Floor of a drone frame, 620 × 520 mm outside; 12 a year. It carries under 10 kg of equipment; rain reaches it.

Datum: frame centre, x right, y rear. M5 threads above it: y = ±253 at x = 0, ±80, ±160; x = ±303 at y = 0, ±90; x = ±124 at y = 0, ±200; (±236, 220). Antenna studs M5: (±236, −220). Payload screws M6 pass at x = ±124, y = ±78, ±122.

Equipment screws: M5 (±62, ±34); 4.2 mm (0, ±198), (±63, ±212), (±148, ±180), (±238, ±180), (±193, ±194); M3 (58, −69), (58, −111), (97, −60), (97, −110), (60, 110), (90, 110).

Through it: M16 socket (95, 228), M19 switch (−95, 228), 8 mm grommets (±158, −238). A rangefinder, 44 × 30, looks down at (165, 282): 15 mm lens, M3 at ±15 in x.

Legs occupy the 40° corners beyond 338 from centre.

Everything this floor needs is an outline and round holes, so it is one flat laser-cut sheet with no bends. I choose 4 mm 6061: stiff enough to carry the equipment between its screw rows, and corrosion-resistant in the wet.

The payload's screws pass through into the members above, so the sheet is only clamped there and does not carry the payload.

The corners are cut square to the diagonals at 336 mm, 2 mm short of the legs, so these bolt straight to the frame. A tab 54 mm wide reaches out to y = 302 and carries the rangefinder, with 5 mm of sheet round its case. The lens looks through a 16 mm hole.

Screw holes have normal clearance: 5.5 mm for M5, 6.6 mm for M6. Twelve 6 mm holes let rain out, as water would otherwise stand on a closed floor. Outside corners are rounded to 6 mm for handling.

The part in CadQuery (millimetres):

```python
"""Bottom deck."""

import math
import cadquery as cq

ARM_ANGLE = 40
CLEAR = {3: 3.4, 4: 4.5, 5: 5.5, 6: 6.6, 8: 9}
HALF_X = 310
HALF_Y = 260
TRUSS_T = 14
DECK_T = 4
CROSS_IN = 116
CROSS_T = 16
END_FLOOR = (-160, -80, 0, 80, 160)
SIDE_DECK = (-90, 0, 90)
CROSS_FLOOR = (-200, 0, 200)
POINT_Y = 100
POINT_SPAN = 22
PAYLOAD_AT, PAYLOAD_HOLE = (95, 228), 16.2  # payload socket: M16 shank, for an M12 plug
DRAINS = [(x, side * y) for x, y in ((100, 150), (214, 150), (160, 205)) for side in (1, -1)]
DRAIN_D = 6
WHIP_AT = (322, 17)
PAD_FROM = 338
CONTACTOR_X = 62
CONTACTOR_FOOT = 34
FUSE_X = 12
FUSE_SPAN = 51
PLUS_FIX = 212
RELAY_AT = (58, -90)
RELAY = (30, 56, 30)
RESISTOR_AT = (97, -85)
RESISTOR = (22, 64, 16)
VOLT_AT, VOLT = (75, 110), (44, 30, 24)  # voltage sensor
CARRIER_SCREWS = [(0, 198), (FUSE_X + FUSE_SPAN, PLUS_FIX), (-FUSE_X - FUSE_SPAN, PLUS_FIX)]
FENCE_AT = (193, 174)
FENCE_SCREWS = [(-45, 6), (45, 6), (0, 20)]
COAX_HOLE = (158, 238)
COAX_WAY = 8
KEY_SWITCH_AT = (-95, 228)
KEY_SWITCH_HOLE = 19.2
RANGER_AT, RANGER_TAB, LENS_D = (165, 282), 5, 15  # on a tab of the floor behind the rear truss, outside packs, payload and legs
RANGER = (44, 30, 24)
UNIT_EDGE = 7  # mounting holes of the small units, from their ends
BOTH = (1, -1)


def polar(radius, degrees):
    return radius * math.cos(math.radians(degrees)), radius * math.sin(math.radians(degrees))


def mirrored(half):
    """The whole of an outline that is symmetric about the y axis."""
    return half + [(-x, y) for x, y in half[::-1]]


def flanked(half):
    """The whole of an outline that is symmetric about the x axis."""
    return [(x, -y) for x, y in half[::-1]] + half


def quartered(quarter):
    return mirrored(flanked(quarter))


def turned_twice(points):
    """Each point, and its twin half a turn round the aircraft's middle."""
    return [(side * x, side * y) for side in BOTH for x, y in points]


def unit_holes(at, size):
    """The two mounting holes of a small unit, on its longer axis."""
    dx, dy = (size[0] / 2 - UNIT_EDGE, 0) if size[0] > size[1] else (0, size[1] / 2 - UNIT_EDGE)
    return [(at[0] + side * dx, at[1] + side * dy) for side in BOTH]


END_MID, SIDE_MID, CROSS_MID = HALF_Y - TRUSS_T / 2, HALF_X - TRUSS_T / 2, CROSS_IN + CROSS_T / 2
BLOCK_HOLE = polar(math.hypot(*WHIP_AT), ARM_ANGLE + math.degrees(math.atan2(WHIP_AT[1], WHIP_AT[0])))
WHIPS = [(side * BLOCK_HOLE[0], -BLOCK_HOLE[1]) for side in BOTH]
POINTS = turned_twice([(CROSS_MID, side * POINT_Y) for side in BOTH])
POINT_HOLES = [(x, y + end * POINT_SPAN) for x, y in POINTS for end in BOTH]
FLOOR_SCREWS = turned_twice([(x, END_MID) for x in END_FLOOR] + [(SIDE_MID, y) for y in SIDE_DECK] + [(CROSS_MID, y) for y in CROSS_FLOOR]) + [(x, -y) for x, y in WHIPS]
PRECHARGE_HOLES, RANGER_HOLES = unit_holes(RELAY_AT, RELAY) + unit_holes(RESISTOR_AT, RESISTOR) + unit_holes(VOLT_AT, VOLT), unit_holes(RANGER_AT, RANGER)
FENCE_HOLES = turned_twice([(FENCE_AT[0] + x, side * (FENCE_AT[1] + y)) for side in BOTH for x, y in FENCE_SCREWS])
CONTACTOR_HOLES = turned_twice([(CONTACTOR_X, side * CONTACTOR_FOOT) for side in BOTH])
COAX_HOLES = [(side * COAX_HOLE[0], -COAX_HOLE[1]) for side in BOTH]
FLOOR_HOLES = {CLEAR[3]: PRECHARGE_HOLES + RANGER_HOLES, CLEAR[4]: turned_twice(CARRIER_SCREWS) + FENCE_HOLES, CLEAR[5]: FLOOR_SCREWS + WHIPS + CONTACTOR_HOLES, CLEAR[6]: POINT_HOLES,
               DRAIN_D: turned_twice(DRAINS), COAX_WAY: COAX_HOLES, LENS_D + 1: [RANGER_AT], PAYLOAD_HOLE: [PAYLOAD_AT], KEY_SWITCH_HOLE: [KEY_SWITCH_AT]}


def bottom_deck_outline():
    c, s = polar(1, ARM_ANGLE)
    x, y, cut = HALF_X, HALF_Y, PAD_FROM - 2  # the corners give way to the leg sockets
    corners, half, end = quartered([(x, (cut - x * c) / s), ((cut - y * s) / c, y)]), RANGER[0] / 2 + RANGER_TAB, RANGER_AT[1] + RANGER[1] / 2 + RANGER_TAB
    tab = [(RANGER_AT[0] + half, y), (RANGER_AT[0] + half, end), (RANGER_AT[0] - half, end), (RANGER_AT[0] - half, y)]
    return corners[:4] + tab + corners[4:]


part = cq.Workplane("XY").polyline(bottom_deck_outline()).close().extrude(DECK_T).edges("|Z").fillet(6)
for d, spots in FLOOR_HOLES.items():
    part = part.faces(">Z").workplane(origin=(0, 0, DECK_T)).pushPoints(spots).hole(d)

result = part
```
